The fixed axle of a hub motor lies in an open-bottomed seat across an aluminium arm, and this part must hold it there from below so firmly that it can't rock. Measured from the axle's axis, the axle is 16 mm in diameter with flats at 7 mm above and below, the arm's underside is 6.5 mm below, and the arm is 30 mm wide. Two M6 threads open in that underside, 16 mm ahead of the axis and 16 mm behind it. The motor's peak torque of 15 N m reverses at every start and stop. A key reaches the place from underneath, through the chassis plate 42.5 mm below the axis. 4,000 are needed a year, for dry indoor use.

What stops the axle rocking is clamping force on its flat, which is only 7.7 mm wide. M6 screws tightened to 5 N m give about 4.2 kN each. The pair resists 8.3 kN × 3.9 mm = 32 N m, twice the motor's peak.

The cap must land on the axle and not on the arm. The flat lies 0.5 mm below the arm's underside, so a plain flat plate leaves that gap and all the force reaches the axle.

The plate then bends between its screws. With 8 mm of thickness and 28 mm of width, 4,170 N × 14 mm gives 196 MPa, against the 355 MPa yield of S355. At 6 mm it would be 348 MPa, with nothing in hand.

It is laser-cut, 28 × 52 mm with two 6.6 mm holes, and zinc plated. The width stays 1 mm inside the arm on each side.

CAD program (CadQuery, mm):

```python
"""Axle cap. Its screws, tightened to 5 N m, draw it onto the axle's flat and leave a gap to the arm.
Its origin lies on that flat, 7 mm below the axle's axis, with x along the axle and z up."""

import cadquery as cq

CARRIER_W = 30
CAP_L = 52
CAP_T = 8
CAP_SCREW = 16
CLEAR = {3: 3.4, 4: 4.5, 5: 5.5, 6: 6.6, 8: 9}  # clearance holes

cap = (
    cq.Workplane("XY")
    .box(CARRIER_W - 2, CAP_L, CAP_T, centered=(True, True, False))
    .translate((0, 0, -CAP_T))
    .edges("|Z")
    .fillet(3)
    .cut(
        cq.Workplane("XY")
        .pushPoints([(0, -CAP_SCREW), (0, CAP_SCREW)])
        .circle(CLEAR[6] / 2)
        .extrude(-CAP_T)
    )
)

result = cap
```
